Each driven wheel of a 7 kg robotic mower turns on this hub. Lengths z run outward along the axle, from the start of the shaft's hexagon.

- Shaft: hexagon 10 mm across flats, z 0 to 18, M5 thread in its end. An M5 screw with a 15 mm washer holds the wheel on; its thread is glued.
- Gearbox: its nose, 34 mm across, ends at z = -2. Its flange and screw heads lie within 42 mm radius, up to z = -8.
- Tyre: rubber, moulded and bonded round the hub from z = -11 to 24. Its tread has a radius of 57.5 mm and wants at least 5 mm of rubber.
- Wheel cap: four springy tabs enter from outside and hook outward at z = 16, to 47.9 mm radius.
- Torque when stalled: 4.5 N m.
- Wet grass, grit, frost. 24,000 a year.

PA6 is tough, stands the heat of the tyre's mould and fills thin ribs, so the hub is an injection moulding without inserts.

The hexagon's socket is 18 mm deep. Spread over the loaded half of each flat, 4.5 N m would give about 10 MPa. But the socket is drafted, 0.12 mm wider than the shaft at its floor and 0.44 mm at its mouth, so the shaft's corners bear first, near the floor, with about 300 N each. Soaked nylon yields at about 30 MPa, so the corners bed in until some 10 mm² of each flat bear, of the 52 mm² in its loaded half. The socket holds, with a little play when the drive reverses. A 3 mm floor beyond the socket is clamped between shaft end and washer. Nylon creeps, so the clamp slackens in time; the glue in the thread then keeps the screw from turning out, and the wheel stays on the shaft.

The rim is 51.5 mm in radius and leaves 6 mm for rubber. A 3.5 mm web joins it to the boss at z = 12. The rim's outer face drafts both ways from there, so the mould parts at the web. Ten ribs, 1.8 mm thick, stiffen the web's inner side and stop at z = 0.5, clear of the gearbox.

Inside the outer rim a bead, 0.8 mm high, gives the cap's tabs an edge to hook behind. It is an undercut, and the mould half that shapes it also encloses the rim from outside, so the rim cannot spring off a plain core. That half needs a collapsing core, whose segments draw inward by 1 mm before the mould opens.

The model, in CadQuery:

```python
"""Rear hub."""

import math
import cadquery as cq

DRAFT = math.tan(math.radians(1))
RIB_DRAFT = math.tan(math.radians(0.6))

RIM_R = 51.5
HEX_AF = 10
HEX_L = 18
SNAP_AT = 8
SNAP_BEAD = 0.8


def section(*points):
    """A half section through (radius, height), for revolving about z."""
    return cq.Workplane("XZ").polyline(points).close()


def rib(x0, x1, y0, y1, root, tip):
    """A drafted rib, of these sizes at its tip."""
    grow = 2 * abs(tip - root) * RIB_DRAFT
    return (
        cq.Workplane("XY", origin=((x0 + x1) / 2, (y0 + y1) / 2, tip))
        .rect(x1 - x0, y1 - y0)
        .workplane(offset=root - tip)
        .rect(x1 - x0 + grow, y1 - y0 + grow)
        .loft(ruled=True)
    )


def hex_corners(across):
    """The diameter over the corners of a hexagon, from its width across flats."""
    return across / math.cos(math.pi / 6)


def rim_face(r, z0, web, z1):
    """The rim's outer face, drafted both ways from the web."""
    return [(r - (web - z0) * DRAFT, z0), (r, web), (r - (z1 - web) * DRAFT, z1)]


def rim_bore(r, web, z1):
    """The rim's outer mouth, with the bead that the cap snaps behind."""
    hook = z1 - SNAP_AT
    return [
        (r - 0.1, z1),
        (r - SNAP_BEAD + 0.1, z1 - 0.8),
        (r - SNAP_BEAD, hook + SNAP_BEAD),
        (r, hook),
        (r - (hook - web) * DRAFT, web),
    ]


def spokes(r0, r1, root, tip, count):
    spoke = rib(r0, r1, -0.9, 0.9, root, tip)
    return [spoke.rotate((0, 0, 0), (0, 0, 1), 360 * k / count) for k in range(count)]


REAR_RIM = (-11, 12, 24)

z0, web, z1 = REAR_RIM
hub = section(
    (2.7, HEX_L + 3),
    (2.7, 0),
    (8.6, 0),
    (8.8, web - 1.75),
    (RIM_R - 3.5, web - 1.75),
    (RIM_R - 3.2, z0),
    *rim_face(RIM_R, *REAR_RIM),
    *rim_bore(RIM_R - 3.5, web + 1.75, z1),
    (8.8, web + 1.75),
    (8.7, HEX_L + 3),
).revolve(360, (0, 0, 0), (0, 1, 0))

for spoke in spokes(8, RIM_R - 2, web, 0.5, 10):
    hub = hub.union(spoke)

hex_socket = (
    cq.Workplane("XY", origin=(0, 0, -1))
    .polygon(6, hex_corners(HEX_AF + 2 * 0.6))
    .workplane(offset=1)
    .polygon(6, hex_corners(HEX_AF + 2 * 0.6))
    .workplane(offset=0.5)
    .polygon(6, hex_corners(HEX_AF + 2 * 0.22))
    .workplane(offset=HEX_L - 0.5)
    .polygon(6, hex_corners(HEX_AF + 2 * 0.06))
    .loft(ruled=True)
)

result = hub.cut(hex_socket)
```
